Between a lathe turret and the 78 mm wide gear housing of a driven tool holder sits this plate, its turret face 32.5 mm above the housing joint. From mid-plane and front edge, it must clamp a shank sleeve at (0, 81) with a 48 x 9 mm flange at the joint, a 40 mm body above and a 2 mm O-ring between; pass M8 bolts at (±22.5, 20) and (±22.5, 102); hold a 14 mm press-in locator with a 16 x 0.6 mm collar round the bolt at (-22.5, 20); and take M6 screws at (25.5, 31), (±25.5, 66.5) and (±25.5, 117) and 6 mm dowels, standing 8 mm proud of the housing, at (-31, 35) and (31, 92). A 48 mm gear, y 41 to 49, rises 7.5 mm into it. Grease enters from the side by an M8 x 1 plug and leaves at (28, 81); coolant is everywhere, sealant closes the housing joint, the plate must come off its dowels again, and 300 are needed a year.

Both faces set the tool's height, so the plate is milled from C45 flat bar and then ground on both sides. It measures 78 x 127 x 32.5 mm.

The flange recess is 8.99 mm deep against a 9 mm flange, so the screws clamp the sleeve metal to metal. Above it a 45.2 mm step, 1.6 mm deep, squeezes the 2 mm O-ring by a fifth.

Four screw heads lie in 6.5 mm counterbores, 0.5 mm under the turret face. The fifth sits 21.5 mm deep and takes a shorter screw. The locator's collar gets a 0.8 mm counterbore, so it too stays under the face.

A 42 x 20 mm slot, 8.5 mm deep, clears the gear by 1 mm. Dowel holes are reamed to 6.02 mm, a slip fit, and screws in two M8 holes give a grip to pull the plate off. They must stop short of the housing, which is only 1.75 mm thick under the rear hole. The side port meets a 5 mm passage down to the grease outlet.

CAD program (OpenSCAD, mm):

```openscad
// Base plate.

$fn = 96;
eps = 0.001;

EDGE = 0.5;  // chamfers of the sleeve's hole and the tapped holes
LEAD = 0.3;  // chamfers of counterbores, bolt holes and the plate's lower edges
GLAND_DEPTH = 1.6;
GLAND_W = 2.6;
FACE_RING_D = 40;
FACE_GLAND_D = FACE_RING_D + 2 * GLAND_W;
DOWEL_L = 20;
INPUT_Y = 81;
MITRE_MOUNTING = 26;  // from the back of the 48 mm gear's hub to the sleeve's axis
SPUR_FACE = 8;
SPUR_HUB_W = 14;
MITRE_BACK_Y = INPUT_Y - MITRE_MOUNTING;
SPUR_Y = MITRE_BACK_Y - SPUR_HUB_W;  // the front of the 48 mm gear's teeth
WIDTH = 78;
LENGTH = 127;
PLATE_T = 32.5;
PLATE_CHAMFER = 1;
SCREW_X = 25.5;
SCREW_ROWS = [31, 66.5, 117];
FLUSH_SCREWS = [[SCREW_X, SCREW_ROWS[0]], [-SCREW_X, SCREW_ROWS[1]],
                [SCREW_X, SCREW_ROWS[2]], [-SCREW_X, SCREW_ROWS[2]]];
SUNK_SCREW = [SCREW_X, SCREW_ROWS[1]];
SCREW_HOLE_D = 6.6;
COUNTERBORE_D = 11;
FLUSH_DEPTH = 6.5;
SUNK_DEPTH = 21.5;
DOWELS = [[-31, 35], [31, 92]];
DOWEL_SUNK = 12;
DOWEL_SLIP_D = 6.02;
DOWEL_PILOT_D = 5.8;
REAM_PAST = 1;  // a reamer goes so far past its pin, and the drill so far past the reamer
BOLT_X = 22.5;
BOLT_ROWS = [20, 102];
PLATE_BOLT_D = 9.5;
BOLTS = [for (y = BOLT_ROWS, x = [-BOLT_X, BOLT_X]) [x, y]];
PULL_TAP_D = 8;
PULL_HOLES = [[0, BOLT_ROWS[0]], [0, SCREW_ROWS[2]]];
LOCATOR_AT = BOLTS[0];
LOCATOR_SEAT_D = 14;
LOCATOR_PILOT_D = 13.7;
LOCATOR_SUNK = 10;
LOCATOR_ROOM = [16.5, 0.8];  // the collar lies in it, under the face that goes onto the turret
SLEEVE_D = 40;
FLANGE_W = 9;
FLANGE_NIP = 0.01;  // the flange is ground so much over the measured depth of its recess, so the plate clamps it
FLANGE_ROOM = [48.5, FLANGE_W - FLANGE_NIP];
SLOT_W = 20;
SPUR_SLOT_Y = SPUR_Y + SPUR_FACE / 2;
PLATE_SLOT_L = 42;
PLATE_SLOT_DEPTH = 8.5;
PLUG_TAP_D = 8;
PLUG_TAP_PITCH = 1;
PLUG_TAP_L = 9.5;
PORT_DEPTH = 11.5;
PASSAGE_D = 5;
FEED_X = 28;

function core_d(d, pitch) = d - pitch;

// Holes go down from z = 0.
module hole(d, depth = PLATE_T + eps) {
    translate([0, 0, -depth])
        cylinder(d = d, h = depth + eps);
}

module mouth(d, size = LEAD) {
    translate([0, 0, -size])
        cylinder(r1 = d / 2, r2 = d / 2 + size + eps, h = size + eps);
}

module screw_hole(depth) {
    hole(SCREW_HOLE_D);
    hole(COUNTERBORE_D, depth);
    mouth(COUNTERBORE_D);
}

module reamed_hole(d, pilot_d, pin_depth) {
    hole(d, pin_depth + REAM_PAST);
    hole(pilot_d, pin_depth + 2 * REAM_PAST);
}

module port() {
    hole(PLUG_TAP_D, PLUG_TAP_L);
    mouth(PLUG_TAP_D, EDGE);
    hole(core_d(PLUG_TAP_D, PLUG_TAP_PITCH), PORT_DEPTH);
}

module outline() {
    x = WIDTH / 2;
    c = PLATE_CHAMFER;
    polygon([[-x + c, 0], [x - c, 0], [x, c], [x, LENGTH - c],
             [x - c, LENGTH], [-x + c, LENGTH], [-x, LENGTH - c], [-x, c]]);
}

module blank() {
    hull() {
        linear_extrude(eps)
            offset(delta = -LEAD) outline();
        translate([0, 0, LEAD])
            linear_extrude(PLATE_T - LEAD - PLATE_CHAMFER) outline();
        translate([0, 0, PLATE_T - eps])
            linear_extrude(eps)
                offset(delta = -PLATE_CHAMFER) outline();
    }
}

module top_holes() {
    translate([0, INPUT_Y]) {
        hole(SLEEVE_D);
        mouth(SLEEVE_D, EDGE);
    }
    for (p = FLUSH_SCREWS)
        translate(p) screw_hole(FLUSH_DEPTH);
    translate(SUNK_SCREW) screw_hole(SUNK_DEPTH);
    for (p = BOLTS)
        translate(p) {
            hole(PLATE_BOLT_D);
            mouth(PLATE_BOLT_D);
        }
    for (p = PULL_HOLES)
        translate(p) {
            hole(PULL_TAP_D);
            mouth(PULL_TAP_D, EDGE);
        }
    translate(LOCATOR_AT) {
        reamed_hole(LOCATOR_SEAT_D, LOCATOR_PILOT_D, LOCATOR_SUNK);
        hole(LOCATOR_ROOM[0], LOCATOR_ROOM[1]);
    }
}

module bottom_holes() {
    mirror([0, 0, 1]) {
        for (p = DOWELS)
            translate(p)
                reamed_hole(DOWEL_SLIP_D, DOWEL_PILOT_D, DOWEL_L - DOWEL_SUNK);
        translate([0, INPUT_Y]) {
            hole(FLANGE_ROOM[0], FLANGE_ROOM[1]);
            hole(FACE_GLAND_D, FLANGE_W + GLAND_DEPTH);
        }
        translate([FEED_X, INPUT_Y])
            hole(PASSAGE_D, PLATE_T / 2);
    }
}

// clears the 48 mm gear
module spur_slot() {
    translate([0, SPUR_SLOT_Y, -eps])
        linear_extrude(PLATE_SLOT_DEPTH + eps)
            hull()
                for (side = [-1, 1])
                    translate([side * (PLATE_SLOT_L - SLOT_W) / 2, 0])
                        circle(d = SLOT_W);
}

difference() {
    blank();
    translate([0, 0, PLATE_T]) top_holes();
    bottom_holes();
    spur_slot();
    translate([WIDTH / 2, INPUT_Y, PLATE_T / 2])
        rotate([0, 90, 0]) port();
}
```
